This part bolts a linear ball bearing to a router's carriage. Heights count from its back, the side away from the carriage.

- It holds a bearing steel sleeve for good, flush with the back. The sleeve is 31.74 mm across up to height 7.6 mm, then widens to 32 mm at 8.25 mm.
- After joining, both are oil-quenched, and the sleeve's outside is ground down to height 8.25 mm. The carriage face must lie just below that.
- Four ISO 4762 M5 screws sit on a 43 mm circle, on the diagonals. Their heads may not stand out of the back.
- A cover leaves 47 mm square.
- The bearing's 1,370 N acts across the axis at height 21 mm; assume that this part takes the whole moment.
- Fitters must see which side faces the main load: the middle of one straight side.
- Workshops are damp. 50,000 a year are needed.

The part goes through the sleeve's quench and must stay tough, so it is low-carbon S235. Turning from hollow bar gives bore, recess and corners in one chucking; drilling and milling follow, and nickel plating keeps off rust.

The 31.7 mm bore grips the sleeve by 0.04 mm until copper brazing fixes it. The moment, 1,370 N × 17.2 mm = 23.6 Nm, shears the braze by less than 4 MPa.

The seat lies at 8 mm. Round the sleeve a recess 35 mm across and 0.4 mm deep takes the copper ring and gives the grinding wheel its run-out.

Counterbores 9 mm across and 5.1 mm deep sink the 5 mm heads and leave 2.9 mm beneath them. A 42 mm square leaves 1.3 mm beside them, and corners turned to 54 mm leave 1 mm. A conical nick, 1 mm deep in the seat's edge, marks the load side.

CAD program (OpenSCAD, mm):

```openscad
// Flange.

$fn = 192;

CHAMFER = 0.5;
EDGE_BREAK = 0.25;
FLANGE_W = 42;
FLANGE_D = 54;
FLANGE_T = 8;
FLANGE_BORE = 31.7; // H7
RECESS_D = 35; // takes the ring of brazing copper, and lets the grinding wheel run out
RECESS_DEPTH = 0.4;
BOLT_CIRCLE = 43; // LMK20: four ISO 4762 M5 screws
HOLE_D = 5.5;
COUNTERBORE_D = 9;
COUNTERBORE_DEPTH = 5.1;
NOTCH_R = 1; // marks the side toward which the carriage's main load must point
SPIGOT_L = FLANGE_T - RECESS_DEPTH;
eps = 0.01;

module bolts() {
    for (a = [45:90:315])
        rotate(a) translate([BOLT_CIRCLE / 2, 0, 0]) children();
}

// Square slab, centred on the z axis, from z0 to z1
module slab(w, z0, z1) {
    translate([-w / 2, -w / 2, z0]) cube([w, w, z1 - z0]);
}

// Goes down from z = 0, with a 45 degree chamfer at its mouth
module chamfered_hole(d, depth, chamfer) {
    translate([0, 0, -depth]) cylinder(h = depth + eps, d = d);
    translate([0, 0, -chamfer])
        cylinder(h = chamfer + eps, r1 = d / 2, r2 = d / 2 + chamfer + eps);
}

module blank() {
    hull() {
        slab(FLANGE_W - 2 * CHAMFER, 0, FLANGE_T / 2);
        slab(FLANGE_W, CHAMFER, FLANGE_T - EDGE_BREAK);
        slab(FLANGE_W - 2 * EDGE_BREAK, FLANGE_T / 2, FLANGE_T);
    }
}

// Turned: the corners, the recess round the sleeve's foot, and the bore
module turned() {
    bore = FLANGE_BORE / 2;
    recess = RECESS_D / 2;
    rim = FLANGE_D / 2;
    rotate_extrude()
        polygon([
            [bore, 0], [rim - CHAMFER, 0], [rim, CHAMFER], [rim, FLANGE_T - CHAMFER],
            [rim - CHAMFER, FLANGE_T], [recess, FLANGE_T], [recess - RECESS_DEPTH, SPIGOT_L],
            [bore, SPIGOT_L]
        ]);
}

difference() {
    intersection() {
        blank();
        turned();
    }
    // Screw holes, counterbored from the back
    translate([0, 0, FLANGE_T])
        bolts() chamfered_hole(HOLE_D, FLANGE_T + eps, CHAMFER);
    rotate([180, 0, 0])
        bolts() chamfered_hole(COUNTERBORE_D, COUNTERBORE_DEPTH, EDGE_BREAK);
    // Load notch
    translate([0, FLANGE_W / 2, FLANGE_T - NOTCH_R])
        cylinder(h = NOTCH_R + eps, r1 = 0, r2 = NOTCH_R + eps);
}
```
